- Couples a small camera to the motor that rolls it, and helps to carry off its heat.
- Datum: motor's hub face, z = 0, camera ahead.
- Motor hub: 15 mm across, 4.5 mm high above the motor's bell, with two M2.5 threads on an 11 mm circle.
- Camera: 85 g, 30 mm across, with its shoulder at z = 13. A spigot 18 mm across and 8.5 mm long points back from it, with an M3 thread in each side at z = 8.5.
- Both turn in a metal bore of 30.8 mm.
- Load: 0.06 N m, 85° each way; the camera must run true in the bore.
- Sealed, up to 70 °C.
- 250 a year.

Only 0.4 mm separates the camera from the bore, so true running comes first. The cradle is centred at both ends: a 15.05 mm recess, 1.5 mm deep, fits over the hub, and an 18.05 mm bore takes the spigot.

I make the outside 30 mm, the same as the camera. That keeps the 0.4 mm gap and adds about 14 mm of length through which heat can cross to the bore. Aluminium 6061 conducts it there; a printed plastic cup would not.

The floor is 4 mm thick. Two M2.5 screws go through it into the hub, with their heads sunk 2 mm, and the spigot ends 0.5 mm above the floor. Two countersunk M3 screws from the sides hold the camera, flush enough to pass the bore.

The cup is turned and bored from both ends, drilled for the hub on a mill, and cross-drilled in a jig. Black anodising follows.

The part in CadQuery (millimetres):

```python
"""Roll cradle. A cup that is centred on the roll motor's hub, and takes the camera module's spigot; as wide as the module, it adds to its cooling face."""

import cadquery as cq

CLEAR = {2.5: 2.9, 3: 3.4, 4: 4.5}  # clearance drills
SUNK_D = 6.72
KNOB_LEAD_IN = 0.3
AIM_MOTOR = dict(d=28, h=17.5, hub_d=15, hub_h=4.5, base_pcd=18, hub_pcd=11, hub_screws=2)  # tilt and roll
PILOT_PLAY = 0.05
PILOT_L = 1.5
YOKE_SPOT_D = 5.5
MODULE_D = 30
MODULE_SPIGOT_D = 18
CRADLE_BORE, CRADLE_L, CRADLE_T, CRADLE_SINK = MODULE_SPIGOT_D + PILOT_PLAY, 13, 4, 2
MODULE_SCREW_AT, MODULE_SUNK_AT = 8.5, MODULE_D / 2 - 0.5  # along the cradle, and from its axis

HUB_PILOT = AIM_MOTOR["hub_d"] + PILOT_PLAY
CRADLE_SINK_D = SUNK_D + MODULE_D - 2 * MODULE_SUNK_AT

cradle = (
    cq.Workplane("XY", origin=(0, 0, -PILOT_L))
    .circle(MODULE_D / 2)
    .extrude(CRADLE_L + PILOT_L)
)

# mouth
cradle = cradle.faces(">Z").workplane().hole(CRADLE_BORE, CRADLE_L - CRADLE_T)
cradle = cradle.faces(">Z").edges(cq.selectors.RadiusNthSelector(0)).chamfer(KNOB_LEAD_IN)

# back
cradle = cradle.faces("<Z").workplane().hole(HUB_PILOT, PILOT_L)
cradle = cradle.faces("<Z").edges(cq.selectors.RadiusNthSelector(0)).chamfer(KNOB_LEAD_IN)

# hub screws
cradle = (
    cradle.copyWorkplane(cq.Workplane("XY", origin=(0, 0, CRADLE_T)))
    .polarArray(AIM_MOTOR["hub_pcd"] / 2, 90, 360, 2)
    .cboreHole(CLEAR[2.5], YOKE_SPOT_D, CRADLE_SINK, CRADLE_T)
)

# Countersunk M3 holes through both walls, for the screws that pin what lies in the cradle.
cradle = (
    cradle.copyWorkplane(cq.Workplane("ZX", origin=(0, MODULE_D / 2, 0)))
    .pushPoints([(MODULE_SCREW_AT, 0)])
    .cskHole(CLEAR[3], CRADLE_SINK_D, 90, MODULE_D / 2)
    .copyWorkplane(cq.Workplane("XZ", origin=(0, -MODULE_D / 2, 0)))
    .pushPoints([(0, MODULE_SCREW_AT)])
    .cskHole(CLEAR[3], CRADLE_SINK_D, 90, MODULE_D / 2)
)

result = cradle
```
